This part braces a welded floor bracket of a robot track: it joins an upright plate to the foot plate in front of it, midway across.

**Neighbours**, from the upright's track-side face and the floor:
- Foot plate: 12.7 mm thick, reaching 86 mm out.
- Upright: 12.7 mm thick, standing on the foot, its top 130 mm above the floor.
- Two M16 screws in the upright, 43 mm either side of the middle and 80 mm up, turned with a socket.
- Two M16 floor anchors, 56 mm out and 43 mm either side, also set with a socket.

**Load:** the track pulls the upright up with 1.5 kN while the anchors hold the foot down.

The bracket is painted as one piece. We need 1,800 ribs a year.

The pull of 1.5 kN and the anchors 56 mm away try to open the corner with 84 N m. A triangular plate in the middle closes it, and leaves both pairs of screws free for a socket.

It is laser cut from 9.53 mm S235. Along the foot it is 69 mm long, where the stress is 84,000 / (9.53 × 69² / 6) = 11 MPa. Up the plate it is 109 mm long, so it passes the screws' height and supports the upright where the pull enters.

Both ends stop short of their neighbours, 4 mm before the foot's edge and 8 mm under the upright's top, so that the weld can run round them. The tips are cut off square, 11 mm each, since a sharp point would melt away under the torch.

The part in build123d (millimetres):

```python
"""Anchor rib, lying flat: x runs out from the upright's track-side face, y up from the floor, z through the thickness."""

import math
from functools import cache
from typing import NamedTuple
from build123d import *

X, Y, Z = Vector(1, 0, 0), Vector(0, 1, 0), Vector(0, 0, 1)
AXES = {"x": X, "y": Y, "z": Z}
CUT = Mode.SUBTRACT
GUSSET_T = 9.53
PLATE_T = 12.7


def spot(axis, level, u=0, v=0):
    """A point at a level along an axis; u and v are the other two coordinates in their usual order."""
    return Vector(*{"x": (level, u, v), "y": (u, level, v), "z": (u, v, level)}[axis])


def rounded_face(points, radii):
    """A flat face through points, each corner rounded to its radius."""
    corners = []
    for a, b, c, r in zip(points[-1:] + points[:-1], points, points[1:] + points[:1], radii):
        back, on = (a - b).normalized(), (c - b).normalized()
        half = math.radians(back.get_angle(on)) / 2
        corners.append((b + back * (r / math.tan(half)), b + (back + on).normalized() * (r / math.sin(half) - r), b + on * (r / math.tan(half))) if r else (b, None, b))
    edges = []
    for (start, middle, end), following in zip(corners, corners[1:] + corners[:1]):
        if middle is not None:
            edges.append(Edge.make_three_point_arc(start, middle, end))
        if (following[0] - end).length > 1e-6:
            edges.append(Edge.make_line(end, following[0]))
    return Face(Wire(edges))


def sketch(axis, level, corners):
    """A sketch square to an axis, from corners (u, v) or (u, v, radius)."""
    return rounded_face([spot(axis, level, *c[:2]) for c in corners], [c[2] if c[2:] else 0 for c in corners])


def pad(axis, start, end, corners, mode=Mode.ADD):
    extrude(sketch(axis, start, corners), end - start, dir=AXES[axis], mode=mode)


def disc(at, normal, d):
    return Face(Wire.make_circle(d / 2, Plane(at, z_dir=normal)))


def rod(axis, start, end, d, centre=(0, 0), mode=Mode.ADD):
    extrude(disc(spot(axis, start, *centre), AXES[axis], d), end - start, dir=AXES[axis], mode=mode)


def frame_at(at, z_dir, x_dir=None):
    return Plane(at, x_dir=x_dir, z_dir=z_dir).location


class Pocket(NamedTuple):
    """A milled recess in a face that looks along side x axis."""
    axis: str
    side: int
    level: float
    corners: list
    depth: float

    @property
    def out(self):
        return AXES[self.axis] * self.side


def removed_by(cut):
    if isinstance(cut, Pocket):
        return [Solid.extrude(sketch(cut.axis, cut.level, cut.corners), cut.out * -cut.depth)]
    hole = Solid.revolve(sketch("y", 0, cut.profile()), 360, Axis.Z)
    return [frame_at(p, cut.out) * hole for p in cut.points]


def machine(cuts):
    """Takes holes and pockets out of the part that is being built."""
    if cuts:
        add([solid for cut in cuts for solid in removed_by(cut)], mode=CUT)


class Sheet(NamedTuple):
    """A cut and bent sheet, underside on z = 0; bends have an inner radius of 1.25 thicknesses."""
    t: float
    corners: list
    holes: list = ()
    windows: list = ()
    flanges: list = ()
    cuts: list = ()  # drilled after bending

    @property
    def radius(self):
        return 1.25 * self.t


def folded(sheet):
    with BuildPart() as part:
        pad("z", 0, sheet.t, sheet.corners)
        for window in sheet.windows:
            pad("z", 0, sheet.t, window, CUT)
        for u, v, d in sheet.holes:
            rod("z", 0, sheet.t, d, (u, v), CUT)
        for flange in sheet.flanges:
            edge = Vector(*flange.end) - Vector(*flange.start)
            along = edge.normalized()
            root, up = Vector(*flange.start), Z
            for leg, (angle, length) in enumerate(flange.legs):
                hinge = Axis(root + up * (sheet.t + sheet.radius if angle > 0 else -sheet.radius), along * -math.copysign(1, angle))
                narrow, section = (rounded_face([a, b, b + up * sheet.t, a + up * sheet.t], [0] * 4) for a, b in ((root - along * w, root + edge + along * w) for w in (0, flange.wider)))
                revolve(section if leg else narrow, hinge, abs(angle))
                turn = Axis((0, 0, 0), hinge.direction)
                foot, up = hinge.position + (root - hinge.position).rotate(turn, abs(angle)), up.rotate(turn, abs(angle))
                extrude(section.rotate(hinge, abs(angle)), length, dir=along.cross(up))
                root = foot + along.cross(up) * length
            for s, rise, d in flange.holes:
                extrude(disc(foot + along * s + along.cross(up) * rise, up, d), sheet.t, dir=up, mode=CUT)
        machine(sheet.cuts)
    return part.part


ANCHOR_RIB = Sheet(GUSSET_T, [(PLATE_T, PLATE_T), (82, PLATE_T), (82, 24), (24, 122), (PLATE_T, 122)])


@cache
def make_anchor_rib():
    return folded(ANCHOR_RIB)


result = make_anchor_rib()
```
